The wrist tab of our glove is sewn down at one end and held by hook and loop at the other. We need the piece between its sewn end and the glove.

Measure in plan, along the tab from its middle, toward the thumb. The tab is 50 x 22 mm. Under it the hook and loop tapes, each 1 mm thick and 16 mm wide, end by 7.5 mm. The slit in the glove's back that the tab closes runs 9° askew: over the tapes' width its thumb-side edge goes from 10.4 mm on the fingers' side to 12.9 mm on the cuff's side, and the piece must stay beyond it. The wrist falls 4 to 5 mm over 20 mm to each side.

The joint takes the tab's pull each time the wearer closes or opens the cuff. The tab should lie level along its length. Twenty a year.

The tapes hold the free end of the tab 2 mm off the glove, so the fixed end needs the same height or the tab would lie tilted. A 2 mm piece of leather gives that in one layer and takes stitches from both sides.

It is 16 mm wide, to match the tapes, and 8 mm long in plan. It starts 12.5 mm from the tab's middle, just past the slit, and ends at 20.5 mm, inside the end of the tab at 25 mm. On the cuff's side only its rounded corner keeps it off the slit, by 0.03 mm, and no sewer can place it so closely. It must be cut 0.5 mm shorter at that end, to start at 13 mm; then it clears the slit by 0.5 mm. Nothing shows from above.

The wrist curves one way here, so the pad is cut flat by laser and bent to suit. The wrist slopes under it, so the flat blank is about 9 mm long as drawn, and 8.5 mm when shortened. Its corners have a radius of 3 mm. It is sewn to the glove's back first, and the tab is then sewn to it.

The part in CadQuery (millimetres):

```python
"""Tab root, drawn in its place on the glove.

The origin is the middle of the underside of the box on the hand's back; the fingers point to -y, and the thumb lies at +x.
The tab's middle is at (-7, 59) on PATTERN, a plane that slopes with the fingers.
"""

import math
import cadquery as cq

HAND = [
    (-108, -58, 69, 6, (-47, -41, -68), (-14, -26, -51), (16, -25, -50), (53, -27, -50)),
    (-90, -56, 62, 6, (-45, -33, -60), (-16, -19, -46), (13, -18, -44), (47, -20, -45)),
    (-74, -54, 57, 6, (-43, -26, -53), (-18, -13, -42), (11, -11, -40), (42, -14, -41)),
    (-58, -52, 51, 5, (-42, -20, -47), (-20, -8, -38), (9, -6, -36), (36, -9, -37)),
    (-42, -50, 47, 2, (-38, -15, -41), (-19, -5, -33), (6, -3, -32), (31, -5, -34)),
    (-22, -49, 44, 0, (-35, -6, -39), (-19, -4, -36), (3, -4, -36), (26, -4, -38)),
    (0, -50, 45, 0, (-35, -6, -41), (-19, -4, -43), (1, -4, -46), (24, -4, -53)),
    (22, -47, 41, 0, (-32, -7, -43), (-19, -4, -45), (0, -4, -48), (20, -4, -52)),
    (42, -42, 29, 0, (-26, -5, -41), (-15, -1, -45), (-4, 0, -46), (12, -3, -43)),
    (54, -42, 24, 0, (-28, -2, -38), (-17, 2, -42), (-7, 3, -43), (8, 0, -40)),
    (70, -46, 20, 0, (-32, 1, -35), (-21, 5, -39), (-11, 6, -40), (4, 3, -37)),
    (86, -50, 16, 0, (-36, 4, -32), (-25, 8, -36), (-15, 9, -37), (0, 6, -34)),
]
FULLNESS = 2.4  # of the hand's edges; 2 is an ellipse
PALM_GROOVE = 0.8  # of the groove on the back
CLOTH = 1  # back, palm and thumb stall
HEM_WIDTH = 3
HOOK_TAPE = 1
TAB_UNDER = CLOTH + 2 * HOOK_TAPE
DROOP = 15
PATTERN = cq.Plane(cq.Location((0, 0, 0), (1, 0, 0), DROOP))
FAR = 100  # past the glove
WRIST_BOW = ((-7, 59), 9, 20)  # the tab lies in one curve, which fits at this place and heading (degrees from -y toward +x), and so far to each side
TAB_ROOT = (16.5, 8)
TAB_TAPE = 16


def through(xs, ys, x):
    """The value at x of a curve through the points that never overshoots them, and runs on straight at its ends."""
    rates = [(b - a) / (q - p) for p, q, a, b in zip(xs, xs[1:], ys, ys[1:])]
    slopes = [rates[0], *(2 * p * q / (p + q) if p * q > 0 else 0 for p, q in zip(rates, rates[1:])), rates[-1]]
    if not xs[0] < x < xs[-1]:
        end = 0 if x <= xs[0] else -1
        return ys[end] + slopes[end] * (x - xs[end])
    k = max(i for i, p in enumerate(xs) if p <= x)
    step = xs[k + 1] - xs[k]
    t = (x - xs[k]) / step
    return (1 + 2 * t) * (1 - t) ** 2 * ys[k] + t * (1 - t) ** 2 * step * slopes[k] + t * t * (3 - 2 * t) * ys[k + 1] + t * t * (t - 1) * step * slopes[k + 1]


def hand_row(y):
    columns = zip(*[(*row[1:4], *row[4], *row[5], *row[6], *row[7]) for row in HAND])
    left, right, groove, *digits = (through([row[0] for row in HAND], column, y) for column in columns)
    return left, right, groove, digits[0::3], digits[1::3], digits[2::3]


def skin(x, y, side=1):
    """The point of the hand's back (side 1) or palm (side -1) at x, y."""
    left, right, groove, xs, backs, palms = hand_row(y)
    back, palm = through(xs, backs, x), through(xs, palms, x)
    out = min(max((xs[0] - x) / (xs[0] - left), (x - xs[-1]) / (right - xs[-1]), 0), 1)
    dip = sum(math.sin(math.pi * (x - a) / (b - a)) ** 2 for a, b in zip(xs, xs[1:]) if a < x < b)
    half = (back - palm) / 2 * (1 - out**FULLNESS) ** (1 / FULLNESS) - groove * dip * (0.4 + 0.6 * dip) * (1 if side > 0 else PALM_GROOVE)
    return cq.Vector(x, y, (back + palm) / 2 + side * half)


def outward(x, y, side=1):
    return (skin(x + 0.5, y, side) - skin(x - 0.5, y, side)).cross(skin(x, y + 0.5, side) - skin(x, y - 0.5, side)).normalized() * side


def over(x, y, height, side=1):
    return skin(x, y, side) + outward(x, y, side) * height


def under_pattern(at, height, side=1):
    """The point, so high over the skin, that a point of the pattern falls on."""
    place = cq.Vector(at.x, at.y, 0)
    for _ in range(12):
        place = place + (at - PATTERN.toLocalCoords(over(place.x, place.y, height, side))) * 0.8
    return over(place.x, place.y, height, side)


def bow(at, heading, reach, side=1):
    """The cylinder that fits the glove's back (side 1) or palm round a point of the pattern: its frame, with z along the axis and x toward that point, and its radius."""
    left, top, right = (under_pattern(cq.Vector(at) + ahead(heading + 90) * (k * reach), CLOTH, side) for k in (-1, 0, 1))
    axis = (under_pattern(cq.Vector(at) + ahead(heading) * HEM_WIDTH, CLOTH, side) - under_pattern(cq.Vector(at) - ahead(heading) * HEM_WIDTH, CLOTH, side)).normalized()
    arc = cq.Edge.makeThreePointArc(*(point - axis * (point - top).dot(axis) for point in (left, top, right)))
    center = arc.arcCenter()
    return cq.Plane(origin=center, xDir=top - center, normal=axis), arc.radius()


def ahead(heading):
    return cq.Vector(math.sin(math.radians(heading)), -math.cos(math.radians(heading)), 0)


def patch_pattern(at, size, corner=3, turn=0):
    return cq.Sketch().push([(at.x, at.y)]).rect(*size, angle=turn).reset().vertices().fillet(corner).reset()


def tape_pattern(middle, length):
    at, heading, _ = WRIST_BOW
    return patch_pattern(cq.Vector(at) + ahead(heading + 90) * middle, (length, TAB_TAPE), turn=heading)


def lying(fit, level, pattern):
    """Where a pattern falls on a bow."""
    frame, radius = bow(*fit)
    r = radius + level - CLOTH
    x, y = r * math.cos(math.radians(80)), r * math.sin(math.radians(80))
    sheet = (
        cq.Workplane(frame)
        .workplane(offset=-FAR / 2)
        .moveTo(x, -y)
        .threePointArc((r, 0), (x, y))
        .close()
        .extrude(FAR)
        .faces("%CYLINDER")
        .val()
    )
    prism = cq.Workplane(PATTERN).workplane(offset=-FAR).placeSketch(pattern).extrude(2 * FAR)
    return sheet.intersect(prism.val()).Faces()[0]


fit = WRIST_BOW
under = CLOTH
top = TAB_UNDER
pattern = tape_pattern(*TAB_ROOT)

result = cq.Workplane(obj=lying(fit, under, pattern).thicken(top - under))
```
